A long horizontal beam closes one side of the top frame of a gantry machine and takes part of the load of a travelling trolley. Measured from its mid-length, it rests on post heads 150 mm wide that reach from 1,390 to 1,740 mm on each side, with post centres at 1,600. Cross beams, 150 wide and 120 high, butt against its inner face at 1,665 each way, with their tops level with its own. Five sheet ribs at 475 mm pitch bring load onto its top, at worst 3.2 kN at mid-span. Each end gets a 4 mm cap within an overall length of 3,480 mm. A sensor bracket hangs underneath at -30 mm on two M5 screws, 43 mm outward and 13 mm inward of the beam's centre line. The hall is dusty and damp; 30 are needed a year.

The beam has to be stiff over 3,200 mm and match cross beams 120 mm high. I saw it from S235 hollow section, 150 wide, 120 high and 5 mm thick, so the tops come level without packing and the full width sits on the post heads.

With 3.2 kN at mid-span and the ends taken as free to tilt, the moment is 3.2 x 3.2/4 = 2.6 kN m. That gives about 26 MPa and 1.8 mm of sag, so stiffness sets the section, not strength.

The length is 3,472 mm, which leaves 4 mm for a cap at each end. The caps keep damp and dust out. The two M5 holes are tapped straight into the lower wall; 5 mm gives six turns, enough for a light sensor bracket. Apart from them the tube has no machining, and everything else is welded on.

The model, in CadQuery:

```python
"""Near beam."""

import cadquery as cq


def shifted(points, x, y):
    return [(u + x, v + y) for u, v in points]


SPAN, WIDTH = 3200, 1500
MAIN_W, MAIN_H = 150, 120
MAIN_WALL = 5
OUTER_KNEE = (80, 240, 55)
TIE = 120
TIE_Y = (WIDTH + MAIN_W - TIE) / 2
TOP_L = SPAN + MAIN_H + 2 * OUTER_KNEE[0]
SHEET_T = 4
BEAM_L = TOP_L - 2 * SHEET_T
EYE_RODS = [(-30, -1, 1088), (1370, 1, 982)]
EYE_TAB_SCREWS = [(0, -28), (0, 28)]
x, j, _ = EYE_RODS[0]
NEAR_BEAM_SCREWS = shifted(EYE_TAB_SCREWS, x, j * (TIE_Y - WIDTH / 2))


def tube(w, h, wall, length):
    """Rectangular hollow section along x."""
    outer = cq.Workplane("XY").box(length, w, h).edges("|X").fillet(2 * wall)
    inner = cq.Workplane("XY").box(length, w - 2 * wall, h - 2 * wall).edges("|X").fillet(wall)
    return outer.cut(inner)


screw_holes = (
    cq.Workplane("XY", origin=(0, 0, -MAIN_H / 2))
    .pushPoints(NEAR_BEAM_SCREWS)
    .circle(5 / 2)
    .extrude(MAIN_WALL)
)

result = tube(MAIN_W, MAIN_H, MAIN_WALL, BEAM_L).cut(screw_holes)
```
